- This cross frame passes the lift of both wings into a drone's body.
- Datum: centre plane and chine height (z = 0). Its front face is 112.5 mm aft of the body's seam.
- Body there: about 354 mm wide, 139 above and 164 below the chine, with 1.1 mm skin.
- A 35 mm wing tube lies against the front face. Two saddles hold it with M4 screws at x ±107, z 81 and x ±109, z 35.
- Through it run two 16 mm tubes at x ±100, z −100, and two 20 mm tubes at x ±30, z −131.
- It carries a 172 mm wide tray with its underside at z −114, and a 224 mm wide plate with its underside at z −16. A deck sill lies on it at z 110.
- A bonding rail runs along the keel, and cables must pass.
- Load: 560 N up at each saddle, at 3 g.
- 60 a year.

The lift acts parallel to the frame's face, so a flat sheet can carry it to the skin, but the tube's axis lies 17.5 mm ahead of that face, and this offset bends the sheet. I rout it from 3 mm phenolic laminate, which takes screw loads well: 280 N on a 4 mm screw gives 12 MPa of bearing in sheet and doubler. The outline stops 0.15 mm short of the skin for adhesive. Large windows remove weight and let cables through, and their sills are set at z −114 and −16 so that tray and plate rest on them. The upper window is only 168 mm wide, which leaves about 20 mm of sheet beside the saddle screws. The top is cut flat at z 110 for the sill. A notch at the keel clears the rail and lets water run past on both sides.

The sheet alone would be too thin behind the saddles. The lift acts 19 mm ahead of the sheet's middle, which makes 560 N × 19 mm = 10.6 N m at each saddle. At the upper screw, 66 mm of sheet is left between window and edge: 66 × 3² / 6 = 99 mm³, so up to 107 MPa, about where phenolic laminate breaks. So a 3 mm doubler of the same laminate is bonded on the rear face behind each saddle, from the upper window out to the frame's edge and from z 21 to z 110. It keeps 1 mm clear of the windows, which leaves 65 mm of it at the upper screw. The lift then acts 20.5 mm ahead of the middle and makes 11.5 N m, but 65 × 6² / 6 = 390 mm³, so the stress falls to 29 MPa. The saddle screws pass through both layers: I ask the saddles' designer for M4 x 16, which reach about 10 mm into the saddles.

CAD program (CadQuery, mm):

```python
"""Spar frame, drawn flat on XY: Y is the height above the chine. The sheet's rear face is z = 0: its thickness runs forward, that of the doublers aft."""

import math
import cadquery as cq

GLUE = 0.15  # bond line
CLEAR = {2: 2.4, 3: 3.4, 4: 4.5, 5: 5.5}  # clearance holes
HULL = [
    (-960, 49, 4, 0, -6, 3.6, 3.6, 0.3, 0.03), (-900, 74, 23, 0, -44, 3.6, 3.6, 0.3, 0.03),
    (-815, 100, 50, 0, -84, 3.3, 3.6, 0.3, 0.03), (-680, 130, 94, 0, -120, 2.9, 4, 0.24, 0.03),
    (-530, 152, 125, 0, -140, 2.7, 4.5, 0.2, 0.03), (-380, 165, 139, 0, -149, 2.7, 4.5, 0.2, 0.03),
    (-200, 174, 142, 0, -155, 2.7, 4.5, 0.2, 0.03), (0, 178, 140, 0, -160, 2.8, 4.5, 0.2, 0.03),
    (120, 177, 139, 0, -164, 2.9, 4.5, 0.2, 0.03), (260, 172, 133, -14, -168, 3, 4.5, 0.2, 0.03),
    (400, 162, 116, -31, -172, 3, 4.3, 0.2, 0.03), (600, 138, 70, -54, -172, 3, 3.8, 0.18, 0.03),
    (800, 101, 6, -78, -167, 2.7, 2.9, 0.1, 0.02), (920, 68, -27, -95, -163, 2, 2, 0, 0),
    (960, 64, -31, -95, -159, 2, 2, 0, 0), (1120, 61, -34, -95, -156, 2, 2, 0, 0),
]
HULL_STEP = 40
SKIN = 1.1
DECK_Z = 112
RAIL_HALF, RAIL_WEB, RAIL_DEPTH = 12, 3, 9
PLATE_T = 2
FRAME_T = 3
SPAR_FRAME_Y = 112.5
LONGERON, LONGERON_D = (100, -100), 16  # x, z
KEEL_TUBE = (30, -131)
KEEL_TUBE_D = 20
TRAY_Z, TRAY_HALF, AVIONICS_Z, AVIONICS_HALF = -114, 86, -16, 112  # undersides
WING_ROOT = (245, 0, 61)
DIHEDRAL = 2.65
SPAR = (95, 3.5)
SADDLE_X = 108
SADDLE = (14, 23)
DOUBLER_T, DOUBLER_FROM = 3, (85, 21)  # bonded behind the saddles, 1 clear of the windows: thickness; x of the inner edge, z of the lower one


def sin(angle):
    return math.sin(math.radians(angle))


def cos(angle):
    return math.cos(math.radians(angle))


def both_sides(points):
    return [*points, *((-x, y) for x, y in reversed(points))]


def between(rows, x):
    """The row at x, on curves that pass through the given rows and never overshoot them."""
    rates = [[(v - u) / (b[0] - a[0]) for u, v in zip(a, b)] for a, b in zip(rows, rows[1:])]
    slopes = [rates[0], *([2 * p * q / (p + q) if p * q > 0 else 0 for p, q in zip(a, b)] for a, b in zip(rates, rates[1:])), rates[-1]]
    k = min(max(sum(r[0] <= x for r in rows) - 1, 0), len(rows) - 2)
    h = rows[k + 1][0] - rows[k][0]
    t = (x - rows[k][0]) / h
    return [(1 + 2 * t) * (1 - t) ** 2 * a + t * (1 - t) ** 2 * h * p + t * t * (3 - 2 * t) * b + t * t * (t - 1) * h * q
            for a, b, p, q in zip(rows[k], rows[k + 1], slopes[k], slopes[k + 1])]


def evenly(fine, count):
    """Points at even steps along a finely divided curve."""
    run = [0]
    for a, b in zip(fine, fine[1:]):
        run.append(run[-1] + (b - a).Length)
    points = [fine[0]]
    for k in range(1, count):
        s = run[-1] * k / count
        i = sum(r <= s for r in run) - 1
        points.append(fine[i] + (fine[i + 1] - fine[i]) * ((s - run[i]) / (run[i + 1] - run[i])))
    return [*points, fine[-1]]


def quadrant(power, steps=120):
    """A quarter of a full ellipse, from (1, 0) to (0, 1)."""
    return [(abs(cos(90 * k / steps)) ** (2 / power) * (k < steps), sin(90 * k / steps) ** (2 / power)) for k in range(steps + 1)]


def curve(points, start, end):
    ends = [start.normalized() * (points[1] - points[0]).Length, end.normalized() * (points[-1] - points[-2]).Length]
    return cq.Edge.makeSpline(points, tangents=ends, parameters=[float(k) for k in range(len(points))], scale=False)


def inset(points, beyond, ways, square_to, wall):
    """Points of a section, moved inward in their plane so far that the wall is even. beyond: the same points a step further on."""
    out = []
    for p, q, way in zip(points, beyond, ways):
        flat = way.cross(square_to).normalized()
        out.append(p + flat * (wall / abs(flat.dot(way.cross(q - p).normalized()))))
    return out


def hull_quarter(y, up):
    """Points from the chine to the centre line, and the curve's direction at both ends."""
    _, half, top, chine, bottom, n_up, n_low, lean, keel = between(HULL, y)
    high, power, sign = (top - chine, n_up, 1) if up else (chine - bottom, n_low, -1)
    if up:
        lean, keel = min(lean, 0.1), keel * min(max((y - 380) / 120, 0), 1)
    fine = []
    for c, s in quadrant(power):
        x = (half - lean * high * s) * c
        fine.append(cq.Vector(x, y, chine + sign * (high - keel * x) * s))
    return evenly(fine, 8), cq.Vector(-lean, 0, sign), cq.Vector(-1, 0, sign * keel)


def hull(wall):
    """What lies that far inside the body's skin."""
    wires = []
    for y in range(HULL[0][0], HULL[-1][0] + 1, HULL_STEP):
        arcs = []
        for up in (True, False):
            points, start, end = hull_quarter(y, up)
            sign = 1 if up else -1
            ways = [cq.Vector(0, 0, 1), *((b - a) * sign for a, b in zip(points, points[2:])), cq.Vector(-sign, 0, 0)]
            points = inset(points, hull_quarter(y + 1, up)[0], ways, cq.Vector(0, 1, 0), wall)
            if not up:
                points[0] = arcs[0].startPoint()
            arcs.append(curve(points, start, end))
        wires.append(cq.Wire.assembleEdges(arcs + [a.mirror("YZ") for a in arcs]))
    return cq.Solid.makeLoft(wires)


def frame_outline(y):
    """The section of the hull's inside at y, laid flat on XY."""
    plane = cq.Face.makePlane(5000, 5000, cq.Vector(0, y, 0), cq.Vector(0, -1, 0))
    face = hull(SKIN + GLUE).intersect(plane).Faces()[0]
    return face.rotate(cq.Vector(0, 0, 0), cq.Vector(1, 0, 0), -90).translate(cq.Vector(0, 0, y))


THICKNESS = FRAME_T + DOUBLER_T


def back():
    return cq.Workplane("XY", origin=(0, 0, -DOUBLER_T))


def window(points, radius=8):
    return back().polyline(points).close().extrude(THICKNESS).edges("|Z").fillet(radius)


def holes(points, d):
    return back().pushPoints(points).circle(d / 2).extrude(THICKNESS)


def saddle_screws():
    along = SADDLE_X - WING_ROOT[0]
    places = []
    for side in (1, -1):
        up = SPAR[1] + side * SADDLE[1]
        x = WING_ROOT[0] + along * cos(DIHEDRAL) - up * sin(DIHEDRAL)
        z = WING_ROOT[2] + along * sin(DIHEDRAL) + up * cos(DIHEDRAL)
        places += [(x, z), (-x, z)]
    return places


def make_spar_frame():
    face = frame_outline(SPAR_FRAME_Y + FRAME_T).translate(cq.Vector(0, 0, -DOUBLER_T))
    frame = cq.Workplane(obj=cq.Solid.extrudeLinear(face, cq.Vector(0, 0, THICKNESS)))

    for s in (1, -1):
        frame = frame.cut(window([(s * x, y) for x, y in [(52, -146), (78, -143), (84, -124), (52, -124)]], 6))
    # A window whose sill carries the battery tray
    frame = frame.cut(window(both_sides([(TRAY_HALF + 2.5, TRAY_Z), (TRAY_HALF + 2.5, -85), (146, -72), (154, -30)]), 2))
    frame = frame.cut(window(both_sides([(AVIONICS_HALF + 30, AVIONICS_Z), (AVIONICS_HALF + 30, 20)]), 2))
    frame = frame.cut(window(both_sides([(84, 42), (84, 92)])))

    frame = frame.cut(holes([(s * LONGERON[0], LONGERON[1]) for s in (1, -1)], LONGERON_D + 0.2))
    frame = frame.cut(holes([(s * KEEL_TUBE[0], KEEL_TUBE[1]) for s in (1, -1)], KEEL_TUBE_D + 0.2))
    frame = frame.cut(holes(saddle_screws(), CLEAR[4]))

    deck = DECK_Z - PLATE_T
    frame = frame.cut(back().center(0, (deck + 200) / 2).rect(400, 200 - deck).extrude(THICKNESS))

    # A slot for the keel rail's web, and room for its flange; water runs past on both sides
    keel = between(HULL, SPAR_FRAME_Y)[4]
    for width, depth in ((2 * RAIL_HALF + 10, 4.5), (RAIL_WEB + 0.2, RAIL_DEPTH + 3)):
        frame = frame.cut(back().center(0, keel).rect(width, 2 * (SKIN + depth)).extrude(THICKNESS))

    # Behind the sheet, only the two doublers are left
    x, z = DOUBLER_FROM
    behind = both_sides([(200, -200), (200, z), (x, z), (x, 200)])
    return frame.cut(cq.Workplane("XY").polyline(behind).close().extrude(-2 * DOUBLER_T))


result = make_spar_frame()
```
